A tool arm keeps its tool upright with two parallel links, one running inside the other. This is the long member of the inner link.

- Pins at both ends, 1,760 apart. The member's axis runs 31 above the line through them.
- Flat end eyes, 23 thick, are welded across both ends, 90 from each pin. Each eye's end is 35 high and centred on the member.
- It must pass between pads 34 apart. A sill lies 22 below its axis when the arm is level, and nothing is near above it.
- Load: the tool side weighs 57 kg and hangs 105 outside pins that are 100 apart vertically. The tool's reaction adds up to 480 N along the arm, 196 below the upper pin. With the arm at 30° both together make about 1.8 kN of compression. At the top of its lift, 30° up, the outer link stops against the lower pin on the tool side. With the tool off and 6 bar in the lift cylinders, that pulls this member with about 9.5 kN.
- The arm is balanced and moved by hand, so mass counts.
- Indoors. 120 a year.

1.8 kN over 1.76 m is a buckling case, and a light one, so I take a stock rectangular tube: 35 high, 25 wide, wall 3, in S355.

Sideways is the weak direction, with about 2.6 cm⁴. As a pinned strut, π² x 210 GPa x 2.6 cm⁴ / (1.76 m)² gives 17 kN, some ten times the load. The 31 mm offset from the pins adds 56 N m of bending, about 22 MPa. The pull at the upper stop stresses the tube more: 9.5 kN on the same offset is 295 N m, or 117 MPa, and the pull itself adds 32 MPa. That makes about 150 MPa, against a yield strength of 355 MPa.

The width leaves 4.5 mm to the pads on each side, and the underside stays 4.5 mm above the sill. The height matches the eyes' ends. The tube is 2 mm wider than the eyes, which leaves an edge for the weld.

It is sawn square to 1,580 mm, the pin distance less 90 at each end. The eyes close both ends, so a 4 mm hole at mid-length, in the underside, lets the hot air out during welding.

The model, in CadQuery:

```python
"""Inner arm tube."""

import cadquery as cq

ARM_L = 1760
INNER_W = 25
INNER_H = 35
INNER_WALL = 3
INNER_R = 6
INNER_UP = 31
EYE_L = 90


def rounded_bar(wide, high, radius):
    return (
        cq.Workplane("YZ", origin=(EYE_L, 0, INNER_UP))
        .rect(wide, high)
        .extrude(ARM_L - 2 * EYE_L)
        .edges("|X")
        .fillet(radius)
    )


def box_section(wide, high, wall, radius):
    return rounded_bar(wide, high, radius).cut(
        rounded_bar(wide - 2 * wall, high - 2 * wall, radius - wall)
    )


INNER_VENT = (
    cq.Workplane("XY", origin=(ARM_L / 2, 0, INNER_UP - INNER_H / 2))
    .circle(4 / 2)
    .extrude(INNER_WALL + 1)
)

result = box_section(INNER_W, INNER_H, INNER_WALL, INNER_R).cut(INNER_VENT)
```
